- Top deck and rear wall of a round robot vacuum.
- Datum: floor under the robot's centre; x left, y rearward, z up, in mm.
- Chassis: eight towers ending at z 60, at (±60, −128.5), (±118, −92), (±140, 58), (±100, 112). Its rear wall has radius 171.5.
- Front panel and lid lie on the deck at z 75.5.
- Lid hinges: pins 4 × 23 along x at (±79.5, −60), z 70.5, fitted from above.
- Bumper, front half: flange at z 71.7 to 73.2, inner radius 160; moves 4 back.
- Turret guard: 86.5 across at the deck, centre (0, −52); slides 2.5 rearward.
- Dust bin bay: x ±98.9, y 13.2 to 92.6. A chute ahead of it, x ±11 from y 7.5, passes the bin's latch.
- Front panel's six screw bosses end at z 69, at (±112, −68), (±58, −72), (±77, −125).
- Keys: centre (0, −123.5), pad seated at z 73; their board, top at z 66.6, is screwed to this part at (±24, −123.5).
- Lid's magnet: 8 × 3 at (0, 144), underside at z 72.5; this part holds its partner.
- Wall sensor's board: upright in chassis slots at (−152, −28), top at z 59.5; this part keeps it down.
- Exhaust air meets the rear wall near x 81, z 54; a speaker sits at (−121, 93).
- The foot clears 20 mm sills.
- Load: the full robot, 36 N, lifted by this part.
- 300,000 a year.

One ABS moulding carries the front panel and the lid and makes room for the other neighbours, so all these features come from one tool.

The deck is 2 mm thick. At the front it steps down to a ledge at z 71, which leaves 0.7 mm under the bumper's flange. The rear wall is 2.3 mm thick at its foot and leans in as it rises, so it draws upward. It begins at z 20.2, above the sills.

The hinge saddles are open at the top, so the pins drop in. The turret's opening is 95.6 mm across; with the guard right back, 2 mm stays clear.

Eight bosses reach down to the towers. Lifted evenly, each carries 36 / 8 = 4.5 N.

Air and sound leave through two groups of five slots, 38 × 2.2 mm. All run straight along y, so one slide forms both groups. A recess 44 mm wide behind the lid takes the fingertips.

The model, in FreeCAD:

```python
"""Upper shell."""

import FreeCAD as App
import Part
from FreeCAD import Vector
from math import acos, atan2, cos, degrees, dist, radians, sin, tan

SIDES = (1, -1)  # left, right
ORIGIN, UP = Vector(0, 0, 0), Vector(0, 0, 1)


def sides(*points):
    """Each point on the left, and its twin on the right."""
    return [(side * x, *rest) for x, *rest in points for side in SIDES]


def polar(radius, angle, centre=(0, 0)):
    return (centre[0] + radius * cos(radians(angle)), centre[1] + radius * sin(radians(angle)))


def heading(a, b):
    return degrees(atan2(b[1] - a[1], b[0] - a[0]))


WALL, DRAFT = 2, 0.6
BIG, SMALL = 2.9, 2.2  # thread-forming screws
PILOT = {BIG: 2.3, SMALL: 1.7}
CLEAR = {BIG: 3.3, SMALL: 2.5}
BOSS = {BIG: 6.2, SMALL: 4.8}
HEIGHT, DECK_Z, SKIRT_Z = 96.2, 77.5, 20.2  # the skirt clears a 20 mm step
PANEL_Z = 75.5
SKIRT_R, INSIDE_R = 174.4, 172.1
SHOULDER = [(173.9, 64), (173.1, 71.5), (170.8, DECK_Z)]  # the wall curves in to the rim
RIM_R, GROOVE_Z = 168.5, 73.2
REAR_START_Y = 10
TURRET = (0, -52)
OPENING_R = 47.3
KEY_AT, KEY_SIZE, KEY_X = (0, -123.5), (45, 15), 11.5
WINDOW_Z = 52.5
FINGER_WIDTH = 44  # recess behind the lid
DECK_UNDER, LEDGE_Z = 73.5, 71
TOWERS, TOWER_Z = sides((60, -128.5), (118, -92), (140, 58), (100, 112)), 60
PANEL_SCREWS, PANEL_SEAT_Z = sides((112, -68), (58, -72), (77, -125)), 69
HINGE_X = 79.5
HINGE_Y = -60
HINGE_Z = 70.5
HINGE_WIDTH, HINGE_PIN_D, HINGE_PIN_LENGTH, HINGE_FOOT_Y, HINGE_SCREW_X = 14, 4, 23, -41, 7.5
HINGE_RIBS, HINGE_RIB_Y = [x for x, in sides(*[(HINGE_X + HINGE_SCREW_X * k / 3,) for k in (-3, -1, 1, 3)])], (-47, -36.5, -20)  # front, knee and tail
MAGNET_D, MAGNET_T, MAGNET_SEAT_D = 8, 3, 8.1
LID_MAGNET, CATCH_SEAT_Z = (0, 144), 72.2  # a pair, 0.3 apart, keeps the lid shut with 8 N
KEY_SEAT_Z = 73
KEY_BOARD_Z = 65
KEY_SCREWS = sides((24, KEY_AT[1]))
VENT_X, VENT_Z, VENT_SIZE = 79, (46, 50, 54, 58, 62), (38, 2.2)
BAY_X = 98.9
BAY_Y = (13.2, 92.6)
CHUTE_X = 11
CHUTE_Y = 7.5
BOARD_T = 1.6
WALL_SENSOR_AT = (-152, -28, WINDOW_Z)
WALL_BOARD_SIZE = (32, 14)


def both(half, centre=0):
    return (centre - half, centre + half)


def wedge(xs, ys, z0, z1, lean_x, lean_y):
    """A box as drawn at z0, with its sides leaning in toward z1."""
    drawn = (*xs, *ys)
    far = (xs[0] + lean_x, xs[1] - lean_x, ys[0] + lean_y, ys[1] - lean_y)
    low, high = (drawn, far) if z1 > z0 else (far, drawn)
    # makeWedge rises along y, so it is stood upright afterwards
    solid = Part.makeWedge(low[0], min(z0, z1), -low[3], -high[3], high[0],
                           low[1], max(z0, z1), -low[2], -high[2], high[1])
    return solid.rotated(ORIGIN, Vector(1, 0, 0), 90)


def disc(at, diameter, z0, z1, draft=DRAFT, start=0, arc=360):
    """A round post, or a sector of it, as drawn at z0, narrowing by the draft toward z1."""
    height, base = abs(z1 - z0), Vector(at[0], at[1], min(z0, z1))
    r0, r1 = diameter / 2, diameter / 2 - height * tan(radians(draft))
    if draft:
        low, high = (r0, r1) if z1 > z0 else (r1, r0)
        solid = Part.makeCone(low, high, height, base, UP, arc)
    else:
        solid = Part.makeCylinder(r0, height, base, UP, arc)
    return solid.rotated(base, UP, start) if start else solid


def discs(points, diameter, z0, z1, draft=DRAFT):
    return [disc(at, diameter, z0, z1, draft) for at in points]


def rect(xs, ys, z0, z1, draft=DRAFT, corner=0):
    """A block as drawn at z0, narrowing by the draft toward z1."""
    lean = abs(z1 - z0) * tan(radians(draft))
    if not corner:
        return wedge(xs, ys, z0, z1, lean, lean)
    x0, x1 = xs[0] + corner, xs[1] - corner
    y0, y1 = ys[0] + corner, ys[1] - corner
    corners = [disc(at, 2 * corner, z0, z1, draft, 90 * k, 90)
               for k, at in enumerate([(x1, y1), (x0, y1), (x0, y0), (x1, y0)])]
    solid = wedge(xs, (y0, y1), z0, z1, lean, 0)
    return solid.fuse([wedge((x0, x1), ys, z0, z1, 0, lean), *corners]).removeSplitter()


def slot(at, size, grow, z0, z1):
    reach, r = (size[0] - size[1]) / 2, size[1] / 2 + grow
    lean = abs(z1 - z0) * tan(radians(DRAFT))
    ends = [disc((at[0] + side * reach, at[1]), 2 * r, z0, z1, DRAFT, -90 * side, 180) for side in SIDES]
    return wedge(both(reach, at[0]), both(r, at[1]), z0, z1, 0, lean).fuse(ends).removeSplitter()


def hull(lobes):
    """A band drawn tight round circles (centre, radius) that follow each other anticlockwise."""
    pairs = list(zip(lobes, [*lobes[1:], lobes[0]]))
    outward = [heading(a, b) - degrees(acos((ra - rb) / dist(a, b))) for (a, ra), (b, rb) in pairs]
    edges = []
    for k, ((a, ra), (b, rb)) in enumerate(pairs):
        start, sweep = outward[k - 1], (outward[k] - outward[k - 1]) % 360
        edges.append(Part.Arc(*(Vector(*polar(ra, start + sweep * part, a), 0) for part in (0, 0.5, 1))).toShape())
        edges.append(Part.makeLine(Vector(*polar(ra, outward[k], a), 0), Vector(*polar(rb, outward[k], b), 0)))
    return Part.Face(Part.Wire(edges))


def outline(points):
    """A closed profile of (radius, z); an entry of three points is an arc through them."""
    points = [[Vector(r, 0, z) for r, z in (p if isinstance(p, list) else [p])] for p in points]
    edges = []
    for k, p in enumerate(points):
        if len(p) == 3:
            edges.append(Part.Arc(*p).toShape())
        edges.append(Part.makeLine(p[-1], points[(k + 1) % len(points)][0]))
    return Part.Face(Part.Wire(edges))


def turned(profile, at=(0, 0), start=-90):
    """A profile of (radius, z) revolved about an upright axis."""
    solid = outline(profile).revolve(ORIGIN, UP, 360)
    return solid.rotated(ORIGIN, UP, start).translated(Vector(at[0], at[1], 0))


def across(face, x0, x1):
    """A face in (y, z), extruded along x."""
    solid = face.extrude(Vector(0, 0, x1 - x0)).translated(Vector(0, 0, x0))
    return solid.rotated(ORIGIN, Vector(1, 1, 1), 120)


def bore(at, diameter, mouth, bottom, lead=0.3):
    """A cored hole with a lead-in at its mouth; a deep one has draft, and its size at half its depth."""
    r, way, depth = diameter / 2, 1 if bottom > mouth else -1, abs(bottom - mouth)
    lean = depth / 2 * tan(radians(DRAFT)) if depth > (10 if diameter == PILOT[BIG] else 6.5) else 0
    return turned([(0, mouth), (r + lean + lead, mouth), (r + lean, mouth + way * lead), (r - lean, bottom), (0, bottom)], at)


def bosses(part, points, screw, foot, top, depth=None):
    """Screw bosses with their pilot holes, cored down to the wall unless a depth is given."""
    way = 1 if top > foot else -1
    part = part.fuse(discs(points, BOSS[screw] + 2 * abs(top - foot) * tan(radians(DRAFT)), foot, top)).removeSplitter()
    bottom = top - way * depth if depth else foot - way * 0.4
    return part.cut([bore(at, PILOT[screw], top, bottom) for at in points])


WALL_INSIDE = [(170.3, LEDGE_Z + 0.2), (INSIDE_R - 0.5, SHOULDER[0][1]), (INSIDE_R, SKIRT_Z)]
WALL_OUTSIDE = [(SKIRT_R, SKIRT_Z), SHOULDER, (RIM_R, DECK_Z), (RIM_R - 0.4, GROOVE_Z)]

deck = [(154, PANEL_Z), (0, PANEL_Z), (0, DECK_UNDER), (152.4, DECK_UNDER)]
behind = rect(both(200), (REAR_START_Y, 200), SKIRT_Z, HEIGHT)

# Deck, with the ledge on which the bumper slides
part = turned([*deck, (153.4, LEDGE_Z - WALL), (164, LEDGE_Z - WALL), (164, LEDGE_Z), (155, LEDGE_Z)], start=90)
part = part.cut(behind)

# Rear half: groove, rim and wall, with a return at each end
rear = turned([*deck, (153.5, LEDGE_Z - 0.6), *WALL_INSIDE, *WALL_OUTSIDE, (155, GROOVE_Z)]).common(behind)
part = part.fuse(rear).removeSplitter()
returns = turned([(163, SKIRT_Z), (173, SKIRT_Z), (172, 72), (163.6, 72)]).common(behind)
returns = returns.cut(rect(both(200), (REAR_START_Y + 1.5, 200), SKIRT_Z, HEIGHT, 1.2))
part = part.fuse(returns).removeSplitter()

# Finger recess behind the lid
part = part.fuse(rect(both(FINGER_WIDTH / 2 + WALL), (155, 170.4), 72, 66.5, corner=3)).removeSplitter()
part = part.cut(rect(both(FINGER_WIDTH / 2), (157, 168.2), DECK_Z, 68.5, corner=2))

# Openings for turret and bin, and the exhaust and speaker vents
part = part.cut([
    disc(TURRET, 2 * OPENING_R + 1, PANEL_Z, DECK_UNDER, 0),
    rect(both(BAY_X), BAY_Y, PANEL_Z, DECK_UNDER, 0, 4),
    rect(both(CHUTE_X), (CHUTE_Y, BAY_Y[0] + 3), PANEL_Z, DECK_UNDER, 0, 1),
])
part = part.cut([Part.makeBox(VENT_SIZE[0], 35, VENT_SIZE[1], Vector(x - VENT_SIZE[0] / 2, 135, z - VENT_SIZE[1] / 2))
                 for z in VENT_Z for x in both(VENT_X)])

# Saddles for the lid's hinges
hinges = sides((HINGE_X, HINGE_Y))
part = part.fuse([rect(both((HINGE_PIN_LENGTH + 4.4) / 2, x), both(4.2, y), DECK_UNDER, HINGE_Z - 4, corner=1) for x, y in hinges]).removeSplitter()
pin_seat = hull([((HINGE_Y, HINGE_Z), HINGE_PIN_D / 2 + 0.1), ((HINGE_Y, DECK_Z), HINGE_PIN_D / 2 + 0.25)])
part = part.cut([across(pin_seat, *both(HINGE_PIN_LENGTH / 2 + 0.3, x)) for x, _ in hinges])
part = part.cut([rect(both(HINGE_WIDTH / 2 + 0.45, x), (HINGE_Y - 2.6, HINGE_FOOT_Y), PANEL_Z, HINGE_Z - 5) for x, _ in hinges])
part = part.cut([rect(both(HINGE_SCREW_X + 4.5, x), (HINGE_Y + 5.5, HINGE_FOOT_Y + 6), PANEL_Z, DECK_UNDER, 0, 2) for x, _ in hinges])
part = part.cut([rect(both(1.15, x), (HINGE_FOOT_Y, HINGE_RIB_Y[2] + 0.5), PANEL_Z, DECK_UNDER, 0) for x in HINGE_RIBS])

# Cup for the lid's magnet and its partner, and a finger that keeps the wall board in its slots
part = part.fuse(disc(LID_MAGNET, MAGNET_D + 7, DECK_UNDER, CATCH_SEAT_Z - 1.5)).removeSplitter()
part = part.fuse(disc(LID_MAGNET, MAGNET_D + 3.2, CATCH_SEAT_Z - 1.5, CATCH_SEAT_Z - MAGNET_T - 1.2)).removeSplitter()
part = part.cut(disc(LID_MAGNET, MAGNET_D + 3.6, PANEL_Z, CATCH_SEAT_Z))
part = part.cut(bore(LID_MAGNET, MAGNET_SEAT_D, CATCH_SEAT_Z, CATCH_SEAT_Z - MAGNET_T))
part = part.fuse(rect(both(2.2, WALL_SENSOR_AT[0] - 1.2), both(0.8, WALL_SENSOR_AT[1]), LEDGE_Z - WALL, WINDOW_Z + WALL_BOARD_SIZE[1] / 2 + 0.2)).removeSplitter()

# Seat of the key pad, and bosses for its board
part = part.fuse(slot(KEY_AT, KEY_SIZE, 5, DECK_UNDER, KEY_SEAT_Z - WALL)).removeSplitter()
part = part.cut(slot(KEY_AT, KEY_SIZE, 3, PANEL_Z, KEY_SEAT_Z))
part = part.cut(discs(sides((KEY_X, KEY_AT[1])), 9.5, KEY_SEAT_Z, KEY_SEAT_Z - WALL, 0))
part = bosses(part, KEY_SCREWS, SMALL, KEY_SEAT_Z - WALL, KEY_BOARD_Z + BOARD_T, 5.4)

# Cups for the panel's bosses, and bosses for the chassis towers
part = part.fuse(discs(PANEL_SCREWS, 8.8, DECK_UNDER, PANEL_SEAT_Z - WALL)).removeSplitter()
part = part.cut(discs(PANEL_SCREWS, 5.5, PANEL_Z, PANEL_SEAT_Z))
part = part.cut(discs(PANEL_SCREWS, CLEAR[SMALL], PANEL_SEAT_Z, PANEL_SEAT_Z - WALL, 0))
part = bosses(part, TOWERS, BIG, DECK_UNDER, TOWER_Z)

result = part.removeSplitter()
Part.show(result)
```
